Four ultrasonic sensors and one upright depth camera look out horizontally from below a robot's steel floor. I want one bracket for all five places, so 250 a year.

Datum: the sensor's mounting plane, its centreline and the floor's underside. The sensor axis lies 55 below the floor. The ultrasonic sensor has an M18 barrel with a 24 mm flange in front and a 24 mm nut behind. The camera has two M3 threads in its back, 22.5 above and below the axis. The floor offers two M5 threads, 26 apart across the view and 25 behind the mounting plane.

The heaviest unit weighs 75 g, and bumps reach 5 g. Neighbouring brackets stand 64 apart. Bodywork shields the place from splashes.

One hole pattern serves both units: an 18.4 mm hole for the barrel, with two 3.4 mm holes at ±22.5 for the camera. They leave more than 11 mm of metal between them, so neither weakens the other's seat.

The load is tiny. At 5 g the camera pulls with 3.7 N, 55 mm below the floor. That is 0.2 N m on a 44 × 2 section, or 7 MPa. A single fold in 2 mm 5052 is enough. It is laser cut and tumbled, and needs no coat indoors.

The upright is 86 long, which leaves nearly 7 of edge beyond the lower camera hole. At 44 wide it supports the sensor's flange and nut and leaves 20 to the next bracket. The foot reaches 33 back, past its two 5.5 mm holes, and the screws go up into the floor from below, clear of the fold.

The model, in FreeCAD:

```python
"""Sensor bracket."""

import math

import FreeCAD as App
import Part
from FreeCAD import Vector

CONTACT_Z = (101, 161)
FLOOR_Z = 186
SENSOR_Z = sum(CONTACT_Z) / 2
SENSOR_BRACKET_W = 44
SENSOR_BRACKET_H = 86
SENSOR_FOOT = 33
SENSOR_FEET = [(-13, 25), (13, 25)]
CAMERA_HOLES = (-22.5, 22.5)
SHEET_T = 2
CLEAR = {3: 3.4, 4: 4.5, 5: 5.5, 6: 6.6, 8: 9, 10: 11}


def folded(x, height, foot, t):
    """The section of a bent sheet, in the YZ plane at x; the inside radius is one thickness."""
    c = 2 * t  # centre of the bend, in y and z

    def bend(r):
        m = c - r * math.sqrt(0.5)
        return Part.Arc(Vector(x, c - r, c), Vector(x, m, m), Vector(x, c, c - r)).toShape()

    def line(a, b):
        return Part.LineSegment(Vector(x, *a), Vector(x, *b)).toShape()

    return Part.Face(Part.Wire([
        line((0, height), (0, c)),
        bend(2 * t),
        line((c, 0), (foot, 0)),
        line((foot, 0), (foot, t)),
        line((foot, t), (c, t)),
        bend(t),
        line((t, c), (t, height)),
        line((t, height), (0, height)),
    ]))


def holes(shape, points, direction, d, depth):
    """Round holes from the points into the shape."""
    return shape.cut([Part.makeCylinder(d / 2, depth, Vector(*p), direction) for p in points])


def make_sensor_bracket():
    """It hangs under the floor, and takes an ultrasonic sensor or the camera.

    Drawn upside down: z runs down from the floor's underside, and y runs back from the mounting plane.
    """
    section = folded(-SENSOR_BRACKET_W / 2, SENSOR_BRACKET_H, SENSOR_FOOT, SHEET_T)
    bracket = section.extrude(Vector(SENSOR_BRACKET_W, 0, 0))

    corners = [
        e for e in bracket.Edges
        if abs(e.CenterOfMass.z - SENSOR_BRACKET_H) < 1e-3
        and abs(abs(e.CenterOfMass.x) - SENSOR_BRACKET_W / 2) < 1e-3
    ]
    bracket = bracket.makeFillet(5, corners)

    down, back = Vector(0, 0, -1), Vector(0, 1, 0)
    sensor = FLOOR_Z - SENSOR_Z
    bracket = holes(bracket, [(x, y, SHEET_T) for x, y in SENSOR_FEET], down, CLEAR[5], SHEET_T)
    bracket = holes(bracket, [(0, 0, sensor)], back, 18.4, SHEET_T)
    bracket = holes(bracket, [(0, 0, sensor + z) for z in CAMERA_HOLES], back, CLEAR[3], SHEET_T)
    return bracket


result = make_sensor_bracket()
Part.show(result)
```
